A drone's whole fuselage hangs under its wing from four M8 bolts, two in each of a pair of fore-and-aft beams. One beam is wanted, with y measured aft from the wing's leading edge.

Requirements:
- Frames at y 4 to 6, 388 to 390 and 696 to 700 hold it in openings 40.4 wide and 30.4 high.
- Wing bolts come up from below at y 200 and 600. Round each is a bush, 13.8 mm in diameter, which enters from above and stands on the inside of the beam's floor. Its 21 mm flange rests on top.
- Angles are fixed to both sides by 4.8 mm rivets at y 21 and 681.
- In a 3.8 g pull-up the front frame pulls each beam down with 720 N.
- A year's need is 40.

The front frame pulls 195 mm ahead of the front wing bolt, so the beam must take 720 N x 0.195 m = 140 N m exactly where it is drilled. I choose 40 x 30 mm tube in 6061-T6 with 2 mm walls. Less its bolt holes, of which the upper is the wider and so lowers the neutral axis by 0.7 mm, it has a section modulus of about 1,730 mm³ at its top face, which gives 81 MPa.

The two holes at each bolt differ. The upper wall has 14 mm for the bush, the lower wall only 9 mm for the bolt, so the bush stands on the floor and carries the bolt's squeeze; the hollow tube is not crushed. One 4.9 mm hole through both sides serves each pair of angles.

Sawing and a drilling jig are all that it needs. It is 720 mm long and runs 12 mm past the outer frames, which leaves room for glue fillets.

The model, in FreeCAD:

```python
"""Top longeron."""

import FreeCAD as App
import Part
from FreeCAD import Vector

PLATE_T = 2
FIREWALL_T = 4
SPAR = (250, 45)
REAR_SPAR = (560, 26)
FRONT_LUG = 50
REAR_LUG = 40
FIREWALL_Y = 700
FRONT_FRAME_Y = 4
BAR_WALL = 2
TOP_BAR, OVERHANG = (40, 30), 12  # 140 N m at the front wing bolt give 81 MPa beside its holes at 3.8 g; how far the tubes run on through their last frame
CLEAT_HOLE = 15
RIVET_HOLE = 4.9
X = Vector(1, 0, 0)
Z = Vector(0, 0, 1)


def drill(shape, holes):
    """Holes made in a jig."""
    return shape.cut([Part.makeCylinder(d / 2, depth + 0.5, at - along * 0.5, along)
                      for at, along, d, depth in holes])


def rounded_bar(w, h, r, y0, y1):
    bar = Part.makeBox(w, y1 - y0, h, Vector(-w / 2, y0, -h / 2))
    return bar.makeFillet(r, [e for e in bar.Edges if e.BoundBox.YLength > (y1 - y0) / 2])


def box_tube(w, h, wall, r, y0, y1, holes=()):
    outer = rounded_bar(w, h, r, y0, y1)
    inner = rounded_bar(w - 2 * wall, h - 2 * wall, r - wall, y0, y1)
    return drill(outer.cut(inner), holes)


WING_BOLTS = (SPAR[0] - FRONT_LUG, REAR_SPAR[0] + REAR_LUG)
FRONT_FACE = FRONT_FRAME_Y + PLATE_T
FIREWALL_FACE = FIREWALL_Y - FIREWALL_T

# at, along, d, depth
TOP_BAR_HOLES = []
for y in WING_BOLTS:
    TOP_BAR_HOLES.append((Vector(0, y, -TOP_BAR[1] / 2), Z, 9, 6))
    TOP_BAR_HOLES.append((Vector(0, y, TOP_BAR[1] / 2), Z * -1, 14, 8))
for y in (FRONT_FACE + CLEAT_HOLE, FIREWALL_FACE - CLEAT_HOLE):
    TOP_BAR_HOLES.append((Vector(TOP_BAR[0] / 2, y, 0), X * -1, RIVET_HOLE, TOP_BAR[0] + 3))
TOP_BAR_SIZES = (*TOP_BAR, BAR_WALL, 2.5, FRONT_FRAME_Y - OVERHANG, FIREWALL_Y + OVERHANG)

result = box_tube(*TOP_BAR_SIZES, TOP_BAR_HOLES)
Part.show(result)
```
